- A hollow drive shaft inside a robot's forearm. It turns between a 10 mm shaft within and a tube of 20 mm bore around it.
- Datum: front face of the rear bearing; forward is positive.
- Rear: bearing 17 x 26 x 5 from -5 to 0; belt pulley, 17 mm bore, 3 mm key, from -23 to -5.
- Front: hardened seal ring 17 x 20 x 16 from 470.7; two bearings 17 x 30 x 7 from 486.7 to 500.7; then a shim and a bevel gear's hub of 17 mm bore.
- That hub moves by ±0.4 mm with its shim. A 2.5 mm dog screw at 507.7 backs it up. A seal inside it begins at 511.7 and moves with it.
- A bush, 12 mm outside, steadies the inner shaft from 249.5 to 261.5 and must stay put.
- 3.8 Nm at peak, 4,400 rpm.
- 400 a year.

Between a 12 mm bush and a 20 mm bore there is room for a wall of 3 mm: 18 mm outside, 12 mm inside, with 1 mm clear all round. Peak torque gives only 5 MPa of shear at the turned ends, though the keyway leaves just 0.7 mm of wall under the key. Whirling matters more over the 493 mm between bearings, and it comes at about 10,700 rpm, well above 4,400.

I take bright C45 tube and turn only the two ends, to 17 mm for the bearings. The 18 mm left between them forms both shoulders, which locate the rear bearing and the seal ring. The seal runs on that hardened ring, so the tube stays soft.

At the rear a keyway drives from the pulley, and a circlip groove holds it on. A 2.6 mm hole through the wall at the bush's middle lets retaining compound in. At the front the dog screw gets a slot and not a round hole, 0.8 mm longer than it is wide, so that the hub can follow its shim.

The part in CadQuery (millimetres):

```python
"""Middle tube, along z with its front end up. The brief's datum, the front face of the rear bearing, lies at z = -9.5."""

import cadquery as cq

FOREARM_LENGTH = 660  # axis 3 to the wrist centre
LEAD_IN = 0.5  # chamfer on seats and spigots
SEAT = 0.012  # a bearing's interference on its shaft: k5 (half of it at 10 mm)

SHAFT_SHOULDER = 4
ELBOW_BELT = 75  # centres of a 270-5M belt
MOTOR_4_AT = cq.Vector(-34, 0, ELBOW_BELT)
MOTOR_5_AT = cq.Vector(-52, 0, -ELBOW_BELT)
WRIST_BELT = 114.8  # centres that leave 0.4 of a 350-5M belt to its idler
BEARINGS = {"6803": (17, 26, 5), "6903": (17, 30, 7)}
SEALS = {"Neck seal": (20, 30, 7)}
SEAL_RING = (17, SEALS["Neck seal"][0], 16)
KEY = dict(width=3, length=10, sunk=1.8)  # DIN 6885 A
SHIM = dict(range=0.4)
BEVEL_HUB = dict(tube=43, set_screw=47, end=54)  # pressed on the middle tube and into its gear; a dog screw backs up each fit
PULLEY = dict(hub=14, flange_thick=1.5)
DOG = (2.5, 2)
MIDDLE_TUBE = dict(d=17, stock=18, bore=12, rear=-36, key=-25, bush=(240, 12), front=FOREARM_LENGTH - WRIST_BELT - BEVEL_HUB["tube"] - SHIM["range"])
CLIPS = {17: (16.2, 1, 2.3, 3.8)}  # DIN 471 and 472: groove, thickness, band, lugs

NECK_CLIP = -WRIST_BELT - BEVEL_HUB["end"]
NECK_BEARINGS = NECK_CLIP - 2 * BEARINGS["6903"][2]  # where the pair begins
BELT_4_X, BELT_5_X = (at.x + SHAFT_SHOULDER + PULLEY["hub"] + PULLEY["flange_thick"] for at in (MOTOR_4_AT, MOTOR_5_AT))  # where the teeth begin
SEAL_RING_X = FOREARM_LENGTH + NECK_BEARINGS - SEAL_RING[2]

rear, front = MIDDLE_TUBE["rear"], MIDDLE_TUBE["front"]
seat_r = (MIDDLE_TUBE["d"] + SEAT) / 2
stock_r = MIDDLE_TUBE["stock"] / 2
bore_r = MIDDLE_TUBE["bore"] / 2
groove_r = CLIPS[17][0] / 2
groove_start = BELT_5_X - CLIPS[17][1] - 0.1
shoulder = BELT_4_X + BEARINGS["6803"][2]

# turned tube with its clip groove
tube = (
    cq.Workplane("XZ")
    .polyline([
        (bore_r, rear),
        (seat_r - LEAD_IN, rear),
        (seat_r, rear + LEAD_IN),
        (seat_r, groove_start),
        (groove_r, groove_start),
        (groove_r, BELT_5_X),
        (seat_r, BELT_5_X),
        (seat_r, shoulder),
        (stock_r, shoulder),
        (stock_r, SEAL_RING_X),
        (seat_r, SEAL_RING_X),
        (seat_r, front - LEAD_IN),
        (seat_r - LEAD_IN, front),
        (bore_r, front),
    ])
    .close()
    .revolve(360, (0, 0, 0), (0, 1, 0))
)

keyway = (
    cq.Workplane("YZ", origin=(MIDDLE_TUBE["d"] / 2, 0, MIDDLE_TUBE["key"]))
    .slot2D(KEY["length"], KEY["width"], 90)
    .extrude(-KEY["sunk"])
)

glue_hole = (
    cq.Workplane("YZ", origin=(0, 0, MIDDLE_TUBE["bush"][0] + MIDDLE_TUBE["bush"][1] / 2))
    .circle((DOG[0] + 0.1) / 2)
    .extrude(MIDDLE_TUBE["stock"])
)

dogs_slot = (
    cq.Workplane("YZ", origin=(0, 0, FOREARM_LENGTH - WRIST_BELT - BEVEL_HUB["set_screw"]))
    .slot2D(2 * SHIM["range"] + DOG[0] + 0.1, DOG[0] + 0.1, 90)
    .extrude(MIDDLE_TUBE["stock"])
)

result = tube.cut(keyway).cut(glue_hole).cut(dogs_slot)
```
